At the far end of a linear module, a 16 mm ball screw needs a support that guides it but lets it grow with heat: its bearing, 26 across and 8 wide, runs 35 above the machine bed (z 0) from y 4 to 12, with y 0 at the face toward the carriage. The support stands on seats at z 18 outside x ±22.5, over a pad at z 10 between them, with M5 threads at x ±27 and 4 mm dowels, up to z 15, at x ±17, all at y 8; walls stand at x ±34.5, and two rails, 12 wide and up to z 26, reach y 1 at x ±31. In a crash the carriage strikes its face with 4.3 kN: two bumpers, 10 across at x ±27, z 37.5, bring 2.9 kN of it, and metal brings the rest between z 16.5 and 31; a cover rests on it at z 63.5, and the cover's end plate is held by two M3 at x ±16, z 57.5. A year's need is 1,000.

A small block with a bore and holes from several sides needs no die, so I mill it from 6061-T6 flat bar. The bore is set from the finished shoulders, which fixes the screw's height.

The bearing bore is 13 deep and ends at a 3 mm lip. That leaves the bearing 1 mm of float toward the carriage and an open side behind. A 21 mm hole in the lip clears the screw.

The block is 16 thick. The crash force tips it over its rear edge, 8 mm behind the screws. The dowels hold against it at about z 12.5, which is 25 mm below the bumpers and at most 18.5 mm below the metal's blow: (2,900 × 25 + 1,400 × 18.5) / 8 is 12.3 kN, or 6.2 kN for each M5. An M5 of class 8.8 is tightened to about 7 kN, but a torque wrench's scatter can leave it only 4.4 kN, and then the front edge lifts for a moment in a crash. The screw is not stretched for good, as its proof load is 14.2 mm² × 580 N/mm², or 8.2 kN, so it draws the block down again. The dowels stop it from sliding; one sits in a round hole and the other in a slot that is free only across the module.

Two notches, 2 deep, take the rail ends with 1 mm to spare. The top at z 63.5 carries the cover, and the M3 threads are in the rear face.

The part in build123d (millimetres):

```python
"""End block."""

from collections import namedtuple
from build123d import *

AXIS_Z = 35
LEAD_IN, EDGE = 0.5, 0.3  # chamfers of bores, and of small holes and edges
Tapped = namedtuple("Tapped", "d pitch thread drilled")  # depths of thread and core hole; None goes through
Reamed = namedtuple("Reamed", "depth drilled")
CLEAR = {3: 3.4, 4: 4.5, 5: 5.5}
REAM_STOCK = 0.2
DOWEL_D = 4
DOWEL_SLOT_L = 4.6  # the left dowel of a pair enters a round hole, the right one a slot, H7 wide, that points at it


def both(x, *others):
    """A left and a right place for each of the other coordinates."""
    return [(side * x, other) for other in others for side in (-1, 1)]


SEAT_Z = 18
SUPPORT_X, SUPPORT_Z, SUPPORT_HOLE_X, SUPPORT_BORE, SUPPORT_SEAT_Z = 33, 63.5, 27, 9.5, 36
TONGUE_X, TONGUE_Z = 21, 10.3  # the tongue hangs between the seats, 0.3 clear of the pad
TONGUE_DOWEL_X = 17
TONGUE_REAM = Reamed(5.5, 6.3)
END_T, END_BORE, END_LIP = 16, 21, 3
NOTCH_X, NOTCH_Z, NOTCH_DEPTH, NOTCH_R = 23, 27.5, 2, 3  # the rails end in two notches of the end block
END_HOLES, END_DOWELS = both(SUPPORT_HOLE_X, END_T / 2), both(TONGUE_DOWEL_X, END_T / 2)
FLOAT_D = 26
COVER_TAP = Tapped(3, 0.5, 11, 13)
CAP_HOLES = both(16, 57.5)


def front(y):
    """The plane at y that looks toward the carriage; its axes are x and z."""
    return Plane.XZ.offset(-y)


def on_top(places, z):
    return [Pos(x, y, z) for x, y in places]


def on_bottom(places, z):
    return [Pos(x, y, z) * Rot(180, 0, 0) for x, y in places]


def on_rear(places, y):
    return [Pos(x, y, z) * Rot(-90, 0, 0) for x, z in places]


ON_AXIS = [(0, AXIS_Z)]


def turned(outline, axis=Axis.Z):
    """A solid of revolution from (radius, length) corners, about z or y."""
    with BuildPart() as solid:
        with BuildSketch(Plane.XZ if axis == Axis.Z else Plane.XY):
            Polygon(*outline, align=None)
        revolve(axis=axis)
    return solid.part


def bore(d, depth, mouth=0):
    """A flat-bottomed hole down from z = 0, with a chamfered mouth."""
    rim = [(d / 2 + mouth, 0), (d / 2, -mouth)] if mouth else [(d / 2, 0)]
    return turned([(0, 0), *rim, (d / 2, -depth), (0, -depth)])


def stepped(d, depth, core, drilled):
    """A tapped or reamed hole with the drilled hole that goes on below it."""
    return turned([(0, 0), (d / 2 + EDGE, 0), (d / 2, -EDGE), (d / 2, -depth), (core / 2, -depth), (core / 2, -drilled), (0, -drilled)])


def tapped(tap):
    return stepped(tap.d, tap.thread, tap.d - tap.pitch, tap.drilled)


def core_for(d):
    """The stock drill that goes before a reamer."""
    return round(d - REAM_STOCK, 1)


def reamed(d, ream):
    return stepped(d, ream.depth, core_for(d), ream.drilled)


def dowel_slot(depth, drilled):
    """A slot along x, as wide as a dowel, with a chamfered mouth and the drilled hole that opens it."""
    with BuildPart() as slot:
        with BuildSketch():
            SlotOverall(DOWEL_SLOT_L + 2 * EDGE, DOWEL_D + 2 * EDGE)
        extrude(amount=-EDGE, taper=45)
        with BuildSketch():
            SlotOverall(DOWEL_SLOT_L, DOWEL_D)
        extrude(amount=-depth)
        add(bore(core_for(DOWEL_D), drilled))
    return slot.part


def sink(tool, places):
    """Takes a tool's shape out of the part that is being built, at each place."""
    with Locations(*places):
        add(tool, mode=Mode.SUBTRACT)


def mirrored(half):
    """A whole outline from the corners of its right half."""
    return half + [(-x, z) for x, z in reversed(half) if x]


def support_holes(holes, dowels):
    """Holes for the screws into the rail seats, and a dowel hole and slot in the tongue between them."""
    sink(bore(CLEAR[5], SUPPORT_Z - SEAT_Z), on_top(holes, SUPPORT_Z))
    sink(bore(SUPPORT_BORE, SUPPORT_Z - SUPPORT_SEAT_Z), on_top(holes, SUPPORT_Z))
    sink(reamed(DOWEL_D, TONGUE_REAM), on_bottom(dowels[:1], TONGUE_Z))
    sink(dowel_slot(*TONGUE_REAM), on_bottom(dowels[1:], TONGUE_Z))


def support_outline(half):
    """Two shoulders that stand on the rail seats, with the tongue between them."""
    with BuildSketch() as outline:
        Polygon(*mirrored([(TONGUE_X, TONGUE_Z), (TONGUE_X, SEAT_Z), (half, SEAT_Z), (half, SUPPORT_Z)]), align=None)
    return outline.sketch


with BuildPart() as block:
    extrude(front(0) * support_outline(SUPPORT_X), END_T, dir=(0, 1, 0))
    support_holes(END_HOLES, END_DOWELS)
    with BuildSketch(Plane.XY.offset(SEAT_Z)):
        with Locations(*both(SUPPORT_X, NOTCH_DEPTH)):
            RectangleRounded(2 * (SUPPORT_X - NOTCH_X), END_T, NOTCH_R, align=(Align.CENTER, Align.MAX))
    extrude(amount=NOTCH_Z - SEAT_Z, mode=Mode.SUBTRACT)
    sink(bore(FLOAT_D, END_T - END_LIP, LEAD_IN), on_rear(ON_AXIS, END_T))  # H7
    sink(bore(END_BORE, END_T), on_rear(ON_AXIS, END_T))
    sink(tapped(COVER_TAP), on_rear(CAP_HOLES, END_T))

result = block.part
```
